Between a robot's tool flange and a faucet gripper sits this part, which must bring the gripper back to the same place each time it's refitted and carry 50 N m about the flange axis. The flange is ISO 9409-1-80-6-M8: 100 mm across, with a 50 mm recess 6 mm deep, six M8 threads on an 80 mm circle and an 8 mm dowel, 40 mm from the axis, standing 8 mm out. The gripper's aluminium body has a 66 mm square foot with four M6 through holes on a 28 × 53 mm rectangle and 6 mm dowel holes at 24, 0 and −24, 8 mm from the axis, and 400 sets a year work in brass grit.

A pilot of 49.96 mm, 5 mm long, centres the part in the flange's recess. The dowel then only has to stop it from turning, so it gets a slot that points at the pilot: 8.02 mm wide, and 1 mm longer than the pin. A round hole would fight the pilot over any error in distance.

The gripper's foot covers part of the M8 heads. They're sunk 8.5 mm into a plate 15 mm thick, which leaves 6.5 mm under each head.

The four M6 threads go right through the 15 mm, a good length for aluminium. At 10 kN each they hold 4 × 10 kN × 0.12 × 30 mm = 144 N m by friction. Two reamed 6 mm holes place the body, and as they aren't symmetrical it fits one way only.

Aluminium saves payload. The plate is 98 mm across, just inside the flange, and is turned, then drilled, tapped and reamed, and the dowel's slot is milled.

CAD program (build123d, mm):

```python
"""Gripper adapter."""

import math
from collections import namedtuple
from build123d import *

PLAY = 0.04
LEAD = 0.5
PITCH = {3: 0.5, 4: 0.7, 5: 0.8, 6: 1, 8: 1.25, 10: 1.5, 12: 1.75, 16: 2}
CLEAR = {3: 3.4, 4: 4.5, 5: 5.5, 6: 6.6, 8: 9, 10: 11, 12: 13.5, 16: 18}
HEAD = {3: 5.5, 4: 7, 5: 8.5, 6: 10, 8: 13, 10: 16, 12: 18, 16: 24}
RAMP, RAMP_ANGLE = 1.2, 30  # lead-in of a bore that an O-ring enters; the ring stands 0.65 over the bore
SLOT_RUN, SLOT_PLAY = 1, 0.02  # a dowel's room along its slot, and across it
CENTRE = ((0, 0),)


def polar(r, angle, about=(0, 0)):
    return about[0] + r * math.cos(math.radians(angle)), about[1] + r * math.sin(math.radians(angle))


def circle_of(pcd, count, start=0):
    return [polar(pcd / 2, start + 360 * k / count) for k in range(count)]


def corners(w, h, about=(0, 0)):
    return [(about[0] + i * w / 2, about[1] + j * h / 2) for i, j in ((1, 1), (-1, 1), (-1, -1), (1, -1))]


def face(way, x=0, y=0, z=0):
    """A face that looks along way. Its own axes are x y on +z, x z on -y, y z on +x; the opposite faces flip the second."""
    normal = [(1 if way[0] == "+" else -1) * (way[1] == a) for a in "xyz"]
    return Plane((x, y, z), (0, 1, 0) if way[1] == "x" else (1, 0, 0), tuple(normal))


FLANGE_D, FLANGE_RECESS, FLANGE_BOLTS, FLANGE_DOWEL = 100, 50, circle_of(80, 6, 30), [(40, 0)]  # ISO 9409-1-80-6-M8
ADAPTER_T = 15
BLOCK_SCREWS = corners(28, 53)
BLOCK_DOWELS = [(24, 0), (-24, 8)]


def bends_of(points, closed=False):
    """For each corner (u, v, radius): where its arc starts, its centre, where it ends, and the angle turned to the left."""
    out, spots = [], [Vector(p[0], p[1]) for p in points]
    for k, p in enumerate(points):
        if len(p) < 3 or not closed and k in (0, len(points) - 1):
            out.append((spots[k], None, spots[k], 0))
            continue
        a, b = (spots[k] - spots[k - 1]).normalized(), (spots[(k + 1) % len(spots)] - spots[k]).normalized()
        turn = math.atan2(a.cross(b).Z, a.dot(b))
        back = p[2] * math.tan(abs(turn) / 2)
        out.append((spots[k] - a * back, spots[k] - a * back + Vector(-a.Y, a.X) * math.copysign(p[2], turn), spots[k] + b * back, turn))
    return out


def filled(edges):
    area = Face(Wire(edges))
    return Sketch([area if area.normal_at().Z > 0 else -area])


def outline(points):
    """A sketch through corners (u, v), rounded where they are (u, v, radius)."""
    stops, edges = bends_of(points, closed=True), []
    for k, (start, centre, end, angle) in enumerate(stops):
        if angle:
            edges.append(Edge.make_three_point_arc(start, centre + (start + end - centre * 2).normalized() * points[k][2], end))
        edges.append(Edge.make_line(end, stops[(k + 1) % len(stops)][0]))
    return filled(edges)


def slot(length, width):
    with BuildSketch() as sketch:
        SlotOverall(length, width)
    return sketch.sketch


def prism(plane, sketch, amount, mode=Mode.ADD, taper=0):
    return extrude(plane * sketch, amount, dir=plane.z_dir, taper=taper, mode=mode)


def spun(plane, points, mode=Mode.ADD):
    """Revolves corners (radius, height) about the plane's normal."""
    return revolve(plane * (Plane.XZ * outline(points)), Axis(plane.origin, plane.z_dir), mode=mode)


Cut = namedtuple("Cut", "kind name face spots d depth shape over pitch", defaults=(None, 0, 0))


def recess(name, on, d, depth, spots=CENTRE, over=0):
    return Cut("recess", name, on, spots, d, depth, None, over)


def drilled(name, on, d, depth, spots=CENTRE):
    return Cut("drill", name, on, spots, d, depth)


def reamed(name, on, d, depth, spots=CENTRE):
    return Cut("ream", name, on, spots, d, depth)


def dowel_slot(name, on, d, depth, at, toward=(0, 0)):
    """Holds a dowel sideways only. It points at the other dowel or at the pilot, so their distance may scatter."""
    middle = on.from_local_coords(at)
    return Cut("slot", name, Plane(middle, on.from_local_coords(toward) - middle, on.z_dir), CENTRE, d, depth, slot(d + SLOT_RUN, d + SLOT_PLAY))


def tapped(name, on, d, depth, spots=CENTRE, pitch=0):
    return Cut("tap", name, on, spots, d, depth, None, 0, pitch or PITCH[d])


def sunk(name, on, screw, depth, through, spots):
    return [drilled(name, on, CLEAR[screw], through, spots), recess(name + ", counterbores", on, HEAD[screw] + 1, depth, spots)]


def pilot_hole(cut):
    """The diameter and full depth of the drill that makes or starts a hole."""
    if cut.kind == "tap":
        return round(cut.d - cut.pitch + 0.001, 1), cut.depth + 3 * cut.pitch
    return (cut.d - 0.2, cut.depth + 2) if cut.kind == "ream" else (cut.d, cut.depth)


def cutter(cut):
    r, low = cut.d / 2, -cut.depth
    with BuildPart() as tool:
        if cut.shape:
            prism(Plane.XY.offset(low), cut.shape, cut.depth + cut.over)
        elif cut.kind == "recess":
            spun(Plane.XY, [(0, cut.over), (r, cut.over), (r, low), (0, low)])
        elif cut.kind == "sink":
            spun(Plane.XY, [(0, 0), (r, 0), (0, low)])
        elif cut.kind in ("seat", "lead"):
            spun(Plane.XY, [(0, 0), (r + LEAD, 0), (r, -LEAD), (r, low), (0, low)])
        elif cut.kind in ("ring seat", "ramp"):
            spun(Plane.XY, [(0, 0), (r + RAMP, 0), (r, -RAMP / math.tan(math.radians(RAMP_ANGLE))), (r, low), (0, low)])
        elif cut.kind == "spigot":
            spun(Plane.XY, [(r - LEAD, 0), (cut.over / 2, 0), (cut.over / 2, low), (r, low), (r, -LEAD)])
        else:
            d, deep = pilot_hole(cut)
            step = [] if cut.kind == "drill" else [(r, low), (d / 2, low)]
            spun(Plane.XY, [(0, 0), (r, 0), *step, (d / 2, -deep), (0, -deep - d / 2 * math.tan(math.radians(20)))])
    return tool.part


def machine(cuts):
    add([cut.face * Pos(*spot) * tool for cut, tool in zip(cuts, map(cutter, cuts)) for spot in cut.spots], mode=Mode.SUBTRACT)


Round = namedtuple("Round", "start outside inside lead grooves", defaults=((), LEAD, ()))  # steps: (diameter, up to z), and a cone's half angle; grooves: (floor diameter, z0, z1)


def half_section(shape):
    """Corners (radius, z) of a turned piece, up the outside and down the bore, with its square edges broken."""
    def stairs(steps):
        lows = [shape.start, *(s[1] for s in steps)]
        return list(dict.fromkeys((d / 2 - (z - low) * math.tan(math.radians(sum(cone))), z) for (d, top, *cone), low in zip(steps, lows) for z in (low, top)))

    points = [Vector(p) for p in stairs(shape.outside) + stairs(shape.inside or [(0, shape.outside[-1][1])])[::-1]]
    out = []
    for before, p, after in zip(points[-1:] + points, points, points[1:] + points[:1]):
        a, b = p - before, after - p
        if shape.lead and p.X and a.normalized().cross(b.normalized()).Z > 0.999 and min(a.length, b.length) > shape.lead + 0.45:
            out += [p - a.normalized() * shape.lead, p + b.normalized() * shape.lead]
        else:
            out.append(p)
    return [(p.X, p.Y) for p in out]


def turn(shape, mode=Mode.ADD):
    spun(Plane.XY, half_section(shape), mode)
    for d, z0, z1 in shape.grooves:
        spun(Plane.XY, [(d / 2, z0), (d / 2 + 4, z0), (d / 2 + 4, z1), (d / 2, z1)], Mode.SUBTRACT)


GRIPPER_ADAPTER = Round(-5, [(FLANGE_RECESS - PLAY, 0), (FLANGE_D - 2, ADAPTER_T)], [(24, ADAPTER_T)])
GRIPPER_ADAPTER_CUTS = [*sunk("tool bolts", face("+z", z=ADAPTER_T), 8, 8.5, ADAPTER_T + 0.5, FLANGE_BOLTS), tapped("body screws", face("+z", z=ADAPTER_T), 6, ADAPTER_T + 2, BLOCK_SCREWS),
                        dowel_slot("tool dowel", face("-z"), 8, 9, FLANGE_DOWEL[0]), reamed("body dowels", face("+z", z=ADAPTER_T), 6, 8, BLOCK_DOWELS)]

with BuildPart() as part:
    turn(GRIPPER_ADAPTER)
    machine(GRIPPER_ADAPTER_CUTS)

result = part.part
```
